Each of two cross shafts in a walking robot takes power from one gear and passes it to a crank at either end. Positions in mm from the shaft's middle, right positive.

- Bearings, 4 mm bore, from 23 to 25.5 on both sides.
- Driven gear from −20.0 to −14.4. D-bore 4.02, flat 1.50 from the axis. It mustn't creep toward the middle.
- A crank gear with the same bore at each end, from 29.6 to 37.9. All three flats face one way, to keep the cranks in time.
- Snap rings for a 3.2 groove, 0.6 thick, hold the cranks at ±39.0.
- The legs sweep past at ±42.
- The buyer passes the shaft in from the right, through bearing and gear, by hand.
- Torque at stall 0.26 N m.
- Someone leaning down on the robot puts 50 N on the shaft at ±33.75 and tilts the crank there, with up to 0.82 N m on the left and 0.87 on the right. A backward push puts 120 N there, with 0.84 N m of torque.
- 3,000 a year.

Bearings and gears all want about 4 mm, so one diameter can run from end to end. I start from stainless 303 rod bought ground to 3.99 mm; only the ends are turned and grooved, and the flats milled in one set-up so that they agree.

The shaft is 81.3 mm long. Its ends stand at ±40.65, which leaves the legs 1.35 mm.

The left flat runs 26.3 mm in from the end and stops 0.05 mm past the driven gear. The full round beyond it is the gear's stop, with no collar to block the way in. The right flat serves only the crank gear. Both lie 1.485 mm from the axis, for a fit made by hand.

Worst bending is at the left bearing, where the flat runs through: (50 x 9.5 + 820)/5.1 = 254 MPa. The backward push gives 120 x 9.5/5.1 = 224 MPa, and √(1140² + 0.75 x 840²)/5.1 = 265 MPa with the torsion on top. Soft 303 yields at 190 to 240 MPa, so a shaft of it would stay bent after either. The rod must be ordered cold drawn, with a yield of at least 350 MPa, which is 1.3 times the worst stress. The shaft is still to be tested under load.

CAD program (OpenSCAD, mm):

```openscad
// Cross shaft.

$fn = 96;

CRANK_GEAR_FACE = 3.5;
WHEEL_X = -17.2;
WHEEL_FACE = 3;
WHEEL_HUB_L = 1.3;
SLIP = 0.03;  // on diameter, off the shaft of a fit that is pushed together by hand
END_PLAY = 0.05;
LEAD_IN = 0.3;
SHAFT_D = 4;
SHAFT_FLAT = 1.5;  // the flat is measured from the axis
JOURNAL_D = SHAFT_D - 0.01;  // g6, as ground rod is sold
BEARING_W = 2.5;
BEARING_X = 23;
BUSH_L = 3;
GROOVE_D = 3.2;
GROOVE_W = 0.65;
GROOVE_LAND = 1;
PLATE_T = 3;
RIM_H = 0.4;
CRANK_HALF = CRANK_GEAR_FACE / 2 + END_PLAY + RIM_H + PLATE_T;
CRANK_IN = BEARING_X + BEARING_W + BUSH_L;
CRANK_X = CRANK_IN + END_PLAY + CRANK_HALF;
CRANK_OUT = CRANK_X + CRANK_HALF + END_PLAY;
SHAFT_END = CRANK_OUT + GROOVE_W + GROOVE_LAND;
LONG_FLAT_END = WHEEL_X + WHEEL_FACE / 2 + WHEEL_HUB_L + END_PLAY;  // the driven gear stops here
SHORT_FLAT_END = CRANK_IN + 1;
eps = 0.01;

// A rod along z, centred, with a chamfer at both ends.
module rod(d, l, c) {
    rotate_extrude()
        polygon([
            [0, -l / 2],
            [d / 2 - c, -l / 2],
            [d / 2, -l / 2 + c],
            [d / 2, l / 2 - c],
            [d / 2 - c, l / 2],
            [0, l / 2]
        ]);
}

// The ring of metal that a DIN 6799 groove takes away, standing on z = 0.
module ring_groove() {
    difference() {
        cylinder(r = SHAFT_D, h = GROOVE_W);
        translate([0, 0, -eps])
            cylinder(d = GROOVE_D, h = GROOVE_W + 2 * eps);
    }
}

// The metal beyond a flat that runs from z0 to z1.
module flat_cut(z0, z1) {
    translate([flat, -SHAFT_D, z0])
        cube([SHAFT_D - flat, 2 * SHAFT_D, z1 - z0]);
}

flat = SHAFT_FLAT - SLIP / 2;

difference() {
    rod(JOURNAL_D, 2 * SHAFT_END, LEAD_IN);
    for (z = [CRANK_OUT, -CRANK_OUT - GROOVE_W])
        translate([0, 0, z])
            ring_groove();
    flat_cut(-SHAFT_END - eps, LONG_FLAT_END);
    flat_cut(SHORT_FLAT_END, SHAFT_END + eps);
}
```
